The cup frame of our glazing robot hangs from a single bearing housing in its middle. Your part joins that housing to the frame.

Datum is the housing's axis, at the level of the frame's top. Two rails of 60 mm square tube run lengthwise, centred 130 mm to either side. Two cross ties of the same size, but with 3 mm walls where the rails have 4 mm, are centred 130 mm ahead and behind, their tops level with the rails. The housing is a steel cylinder of 79 mm outside diameter that passes down between them. A ring for the rotation lock, 245 mm in diameter and 15 mm thick, lies on top of your part, concentric with the housing. Its bore is 140 mm. Inside it a loose stop collar, 16 mm thick, turns round the housing on your part's top face, with 0.3 mm of play all round.

The frame and a 600 kg pane together pull with 6.7 kN when the pane lies flat. When it stands upright, its weight acts 112 mm from the datum level. The tubes, housing and ring are steel, and all of it gets wet. 120 a year.

One flat plate across rails and ties is the shortest way from the housing to all four tubes. With the pane flat, take a strip between the ties: 6.7 kN in the middle of a 200 mm gap gives 335 Nm. An upright pane gives about the same. Beside the hole, 225 mm of plate is left. At 10 mm thickness that is 3.75 cm³ and about 90 N/mm², before the ring on top helps. S355 has ample reserve for jolts.

The plate is 304 mm wide, 8 mm short of the rails' outer faces on each side, so a fillet weld has a ledge to lie on. Lengthwise it is 335 mm and runs 7.5 mm past the ties, where the weld goes underneath.

The hole is 79.4 mm: the housing drops in with a little play and is welded round from below. A bead on top would jam the stop collar.

It is laser-cut in one go. Nothing on it needs machining, because the bearing seats are bored after welding.

CAD program (build123d, mm):

```python
"""Centre plate."""

import math
from functools import cache
from build123d import *

WELD_GAP = 0.4  # added to the diameter of the laser-cut hole, so 0.2 all round the housing
HOUSING_D = 79
PLATE_SIZE, PLATE_T = (335, 320), 10


def outline(corners):
    """A face in XY through corners (x, y) or (x, y, radius)."""
    points, ends, edges = [Vector(c[0], c[1]) for c in corners], [], []
    for i, (p, corner) in enumerate(zip(points, corners)):
        a, b = (points[i - 1] - p).normalized(), (points[(i + 1) % len(points)] - p).normalized()
        r, half = corner[2] if len(corner) > 2 else 0, math.radians(a.get_angle(b)) / 2
        ends.append((p + a * (r / math.tan(half)), p + (a + b).normalized() * (r / math.sin(half) - r), p + b * (r / math.tan(half))) if r else (p, p, p))
    for (start, middle, end), following in zip(ends, ends[1:] + ends[:1]):
        if (start - end).length > 1e-6:
            edges.append(Edge.make_three_point_arc(start, middle, end))
        if (end - following[0]).length > 1e-6:
            edges.append(Edge.make_line(end, following[0]))
    face = Face(Wire(edges))
    return face if face.normal_at().Z > 0 else -face


def mirrored(half):
    """Corners on the side of +x, and their mirror images."""
    return half + [(-c[0], *c[1:]) for c in half[::-1]]


def oblong(w, h, r=0):
    return mirrored([(w / 2, -h / 2, r), (w / 2, h / 2, r)])


def plate(corners, t, holes=(), windows=()):
    """A flat plate on XY, with holes (x, y, d) and windows (x, y, w, h, r)."""
    with BuildPart() as part:
        with BuildSketch():
            add(outline(corners))
            for x, y, d in holes:
                with Locations((x, y)):
                    Circle(d / 2, mode=Mode.SUBTRACT)
            for x, y, w, h, r in windows:
                with Locations((x, y)):
                    add(outline(oblong(w, h, r)), mode=Mode.SUBTRACT)
        extrude(amount=t)
    return part.part


@cache
def make_centre_plate():
    return plate(oblong(PLATE_SIZE[0], PLATE_SIZE[1] - 16, 5), PLATE_T, [(0, 0, HOUSING_D + WELD_GAP)])


result = make_centre_plate()
```
